Four posts hang a drone's battery tray, landing gear and camera under its hub. Each stands between the underside of a 1.6 mm laminate hub plate and the top of the tray, 46.6 mm apart. The hub plate has a 4.5 mm hole on the post's axis. At the tray, a 4.5 mm hole runs through 3.5 mm of tray and beam. Together the posts carry about 3 kg, and full thrust a little more than doubles that, so one post sees a pull of 16 N; landings add side loads. Crews take the tray off for repairs. Production is 400 a year, for outdoor use.

A plain post with a thread in each end does this job. I saw it from 7.938 mm bright 6061-T6 bar, whose outside needs no turning, and face both ends so that all four posts come out at 46.6 mm.

The 4.5 mm holes call for M4. Each thread is 10 mm deep, enough for a 10 or 12 mm screw through the sheets. The tap drill goes 2 mm further, which leaves over 22 mm of solid bar in the middle.

The pull of 16 N is small. The diameter comes from the ends: round an M4 thread this bar leaves a wall of 2 mm, where a 6 mm bar would leave 1 mm. The wider face also spreads the screw's pressure on the laminate and resists tipping. Edges are chamfered by 0.4 mm, and the post is anodised.

The model, in build123d:

```python
"""Tray post."""

from build123d import *

M4 = 4
M4_CORE = 3.3
TAP_SPARE = 2
EDGE_BREAK = 0.4
POST_D, POST_L, POST_THREAD = 7.938, 46.6, 10
ON_BASE = (Align.CENTER, Align.CENTER, Align.MIN)

with BuildPart() as post:
    Cylinder(POST_D / 2, POST_L, align=ON_BASE)
    chamfer(post.edges().filter_by(GeomType.CIRCLE), EDGE_BREAK)
    with Locations((0, 0, 0), (0, 0, POST_L)):
        Cylinder(M4 / 2, 2 * POST_THREAD, mode=Mode.SUBTRACT)
        Cylinder(M4_CORE / 2, 2 * (POST_THREAD + TAP_SPARE), mode=Mode.SUBTRACT)

result = post.part
```
